In a small toy quadcopter a 4 g pouch cell lies loose in a cage, and something must press it down so that it doesn't rattle in flight or bumps. Between the stiff sheet on top of the cell and the underside of the circuit board there is a gap of 1.7 mm; the board is free of parts round a point 1 mm to one side of its centre line, but a solder pin 0.7 mm thick stands 0.3 mm out of it, 5.6 mm along that line from the centre. The pouch must not be loaded at a point, the gap varies with the cell's thickness, and 100,000 are needed a year.

A pouch cell varies in thickness and must not be pinched, so the part has to be a soft spring with a large face. Foam does this without a moulded finger or clip.

The pad is 2.5 mm thick and is squeezed to the 1.7 mm gap: 0.8 / 2.5 = 32 %. That leaves travel both ways, for a thicker cell and for a thinner one. Its 8 x 9 mm face spreads the force over 72 mm². Centred on the free patch, its edge stays 1.25 mm from the solder pin.

It is die cut from self-adhesive strip, with 0.5 mm corners, and stuck under the board before the board goes in. It then comes down on the cell by itself and needs no step of its own in the shell.

CAD program (build123d, mm):

```python
"""Cell pad, drawn unsqueezed. The origin is the middle of its lower face, 1 mm to one side of the board's centre line; x runs along that line, and the top face sticks to the board."""

from build123d import *

PAD = (8, 9, 2.5)
FOAM_CORNER = 0.5
size = PAD

with BuildPart() as pad:
    with BuildSketch():
        RectangleRounded(size[0], size[1], FOAM_CORNER)
    extrude(amount=size[2])

result = pad.part
```
